Needed: the piece that ties two round weights to two guide rods, so that they fall as one on a sofa seat. The datum is the centre between the rods.

- Rods: 25 mm, standing on top at x = -70 and +70 mm, each with an M12 thread in its foot. They must stand square.
- Weights: 19 kg each, flat on top, lying below with centres at y = -100 and +100 mm. Each has two M12 threads, at x = -31 and +31 mm, 45 mm from the datum in y.
- A distance sensor looks straight down at x = 72, y = -46 mm and needs a flat spot there.
- Nothing may reach beyond 95 mm from the datum in y, where other units pass.
- Worst load: 1.05 kN down at each weight's centre.
- The piece counts toward a falling mass of 50 kg, so some weight is welcome.
- 30 a year.

Because weight is welcome, a thick plain plate is the cheapest answer: S235 flat bar, 172 x 140 x 30, sawn and drilled, with the two rod seats milled. It weighs 5.3 kg.

Each rod stands in a 25 seat, 4 deep, which places it while an M12 screw from below pulls it down. The floors of both seats are milled flat in one clamping, so that the rods stand square; a drill's point would leave them no floor. The weights' four screws enter from above. All six heads lie in counterbores 13 deep, so no head stands proud.

The length of 172 puts the sensor's spot 14 inside the edge, on a clear flat area. The width of 140 stays within the allowed 95 a side.

In the worst case 1.05 kN at 100 bends the middle with 105 N m. Even with the rod seats taken off the width, that is about 6 MPa. The seats are masked when the plate is painted.

CAD program (FreeCAD, mm):

```python
"""Weight plate."""

import FreeCAD as App
import Part
from FreeCAD import Vector

UP, DOWN = Vector(0, 0, 1), Vector(0, 0, -1)
SIDES = (-1, 1)
CLEAR = {4: 4.5, 5: 5.5, 6: 6.6, 8: 9, 10: 11, 12: 13.5}
COUNTERBORE = {6: 11, 8: 15, 10: 18, 12: 20}
SEAT_ROD_D = 25
SEAT_ROD_PITCH = 140
PILOT = 4
WEIGHT_PLATE_L, WEIGHT_PLATE_W, WEIGHT_PLATE_T = 172, 140, 30


def grid(across, along, x=0, y=0):
    """Four places at the corners of a rectangle."""
    return [(x + i * across / 2, y + k * along / 2) for i in SIDES for k in SIDES]


def pair(across, along=0):
    """Two places that lie opposite each other."""
    return [(side * across / 2, side * along / 2) for side in SIDES]


WEIGHT_HOLES = grid(62, 90)


def spots(points, z=0):
    return [Vector(x, y, z) for x, y in points]


def drill(shape, places, d, depth, up=UP):
    return shape.cut([Part.makeCylinder(d / 2, depth, p, up * -1) for p in places])


def counterbore(shape, places, m, thickness, up=UP):
    shape = drill(shape, places, CLEAR[m], thickness, up)
    return drill(shape, places, COUNTERBORE[m], m + 1, up)


def seat(shape, places, d, depth, up=UP):
    """A fitting bore with its lead-in."""
    shape = drill(shape, places, d, depth, up)
    return shape.cut([Part.makeCone(d / 2 + 0.5, d / 2, 0.5, p, up * -1) for p in places])


part = Part.makeBox(
    WEIGHT_PLATE_L, WEIGHT_PLATE_W, WEIGHT_PLATE_T,
    Vector(-WEIGHT_PLATE_L / 2, -WEIGHT_PLATE_W / 2, 0),
)
part = seat(part, spots(pair(SEAT_ROD_PITCH), WEIGHT_PLATE_T), SEAT_ROD_D, PILOT)
part = counterbore(part, spots(pair(SEAT_ROD_PITCH)), 12, WEIGHT_PLATE_T, DOWN)
part = counterbore(part, spots(WEIGHT_HOLES, WEIGHT_PLATE_T), 12, WEIGHT_PLATE_T)

result = part.removeSplitter()
Part.show(result)
```
